This upright wall parts an oven's insulated chamber from its control bay, which it carries; it stands 389 mm high and reaches 355 mm back to the back panel. In mm of depth/height from its lower front corner, 3.5 mm tapping screws pass through at 11/143, 11/193, 11/363, 80/11, 276/11, 80/378, 276/378; the bay's bite at 52/44, 52/240, 52/314, 324/90, 324/164, 324/360, 118/44, 238/44, 118/360, 238/360, and the back panel's 11 mm inward at heights 44, 194, 344. Hot 6.35 mm tubes, whose nuts (16.5 mm over corners) must pass, cross at 75/303, 255/123; grommets need 16 mm holes at 150/247, 277/247, 90/278, 280/38, tie mounts 4.8 mm at 134.5/155, 213.5/155, 274.5/155, 300/118, 178/247, 249/247, 90/247, 90/118, 160/303, 280/303, a terminal block M4 threads at 125.6/201, 263.4/201, earth leads M4 weld studs on the bay's side at 178/73, 280/83, 295/201, and hinge leaves, 80 high, 19 deep, adjustable ±1.5, reach the frame behind at heights 79, 255; 400 yearly.

Almost everything here is a hole in the right place, so the part is one laser-cut sheet of 1 mm DC01 steel with a single fold, powder-coated. The fold turns the rear edge in by 20 mm and gives the back panel's screws a land. The other edges stay flat, because the cabinet's own flanges lie behind them.

Hole size follows what each screw does. Where it passes on into the cabinet the hole is 4.2 mm. Where it bites in this sheet it is a 2.6 mm pilot. The terminal block hangs on clinch nuts in 5.4 mm holes, since 1 mm of sheet is too thin for an M4 thread. The three earth studs, which the model leaves out, are welded on before the coat and masked from it, so that the earth rings clamp on bare metal.

The gas tubes cross in 18 mm holes, which leave 5.8 mm all round, so hot metal stays off the paint.

Two notches in the front edge, 84 mm high and 20 mm deep, let the hinge leaves lie directly on the frame. At either end of their adjustment 0.5 mm is left.

The model, in CadQuery:

```python
"""Partition. y is the depth from its front edge; z counts from the bench, 17 mm below its lower edge."""

import cadquery as cq

SKIN = 1
FILM = 0.25
HALF, DEPTH, BOTTOM, TOP = 178, 356, 17, 406
INSIDE, REAR = HALF - SKIN, DEPTH - SKIN
FLANGE, SCREW_LINE = 20, 11
BAY_BOTTOM, RECESS = 32, 20
PANEL_Z = (BAY_BOTTOM + TOP) / 2
CLINCH_M4 = 5.4
CLEAR_TAPPING = 4.2
PILOT = 2.6
HEATER_YS = (111, 238)
STUD_PITCH = (130, 60)
LEAF_H = 80
HINGE_ZS = (272, 96)
SETTING = 3
PORTS = [(75, 320), (255, 140)]
LOOM_Z, BLOCK_Z, LEAD_Z, DRIVE_Z = 172, 218, 264, 320
REACH = 9
LEAD_YS = [y + STUD_PITCH[1] / 2 + REACH for y in HEATER_YS]
LEAD_WAYS, SENSOR_WAY, EARTH_WAY = [(y, LEAD_Z) for y in LEAD_YS], (90, 295), (280, 55)
GROMMET_HOLE = 16
WAYS = 12
WAY_PITCH = 9.5
BLOCK_Y = sum(LEAD_YS) / 2 - 2 * WAY_PITCH  # the heaters' eight ways lie midway between their grommets
SADDLE_HOLE = 4.8
TIES = {  # y and z
    "loom front": (BLOCK_Y - 60, LOOM_Z), "loom middle": (BLOCK_Y + 2 * WAY_PITCH, LOOM_Z), "loom rear": (BLOCK_Y + 80, LOOM_Z), "loom drop": (300, 135),
    "heaters 1": (LEAD_YS[0] + 28, LEAD_Z), "heaters 2": (LEAD_YS[1] - 28, LEAD_Z),
    "sensors": (SENSOR_WAY[0], LEAD_Z), "limit sensor": (SENSOR_WAY[0], 135), "drive front": (160, DRIVE_Z), "drive rear": (280, DRIVE_Z),
}
GROMMETS = [*LEAD_WAYS, SENSOR_WAY, EARTH_WAY]
SADDLES = list(TIES.values())
BACK_SCREWS = [(SCREW_LINE - HALF, z) for z in (61, 211, 361)]  # x and z
SIDE_SCREWS = [(y, z) for y in (80, 276) for z in (BOTTOM + SCREW_LINE, TOP - SCREW_LINE)]
FRONT_SCREWS = [(SCREW_LINE, z) for z in (160, 210, 380)]
PANEL_HOLES = (-158, 38, 112)
PANEL_SCREWS = [(RECESS + FILM + 32, PANEL_Z + h) for h in PANEL_HOLES] + [(DEPTH - 32, PANEL_Z - h) for h in PANEL_HOLES]
TAB_SCREWS = [(DEPTH / 2 + y, PANEL_Z + z) for y in (-60, 60) for z in (-158, 158)]
BLOCK_MOUNTS = [(BLOCK_Y + s * (WAYS + 2.5) * WAY_PITCH / 2, BLOCK_Z) for s in (-1, 1)]


def pierce(places, d):
    """Drills for holes through the side wall at these places (y, z)."""
    return cq.Workplane("YZ", origin=(-HALF, 0, 0)).pushPoints(places).circle(d / 2).extrude(2 * SKIN, both=True)


# folded sheet: the side wall and its rear flange
middle_z = (BOTTOM + TOP) / 2
partition = (
    cq.Workplane("XY", origin=(0, 0, BOTTOM))
    .polyline([
        (-HALF, 0), (-INSIDE, 0), (-INSIDE, REAR - SKIN),
        (FLANGE - HALF, REAR - SKIN), (FLANGE - HALF, REAR), (-HALF, REAR),
    ])
    .close()
    .extrude(TOP - BOTTOM)
    .edges(cq.selectors.NearestToPointSelector((-HALF, REAR, middle_z)))
    .fillet(2 * SKIN)
    .edges(cq.selectors.NearestToPointSelector((-INSIDE, REAR - SKIN, middle_z)))
    .fillet(SKIN)
)

back_drills = (
    cq.Workplane("XZ", origin=(0, REAR, 0))
    .pushPoints(BACK_SCREWS)
    .circle(PILOT / 2)
    .extrude(2 * SKIN, both=True)
)

partition = (
    partition
    .cut(back_drills)
    .cut(pierce(PANEL_SCREWS + TAB_SCREWS, PILOT))
    .cut(pierce(SIDE_SCREWS + FRONT_SCREWS, CLEAR_TAPPING))
    .cut(pierce(PORTS, 18))  # the fittings' nuts pass
    .cut(pierce(GROMMETS, GROMMET_HOLE))
    .cut(pierce(SADDLES, SADDLE_HOLE))
    .cut(pierce(BLOCK_MOUNTS, CLINCH_M4))
)

# notches for the hinges
for z in HINGE_ZS:
    partition = partition.cut(
        cq.Workplane("XY", origin=(-HALF, 0, z)).box(2 * SKIN, 2 * FLANGE, LEAF_H + SETTING + 1)
    )

result = partition
```
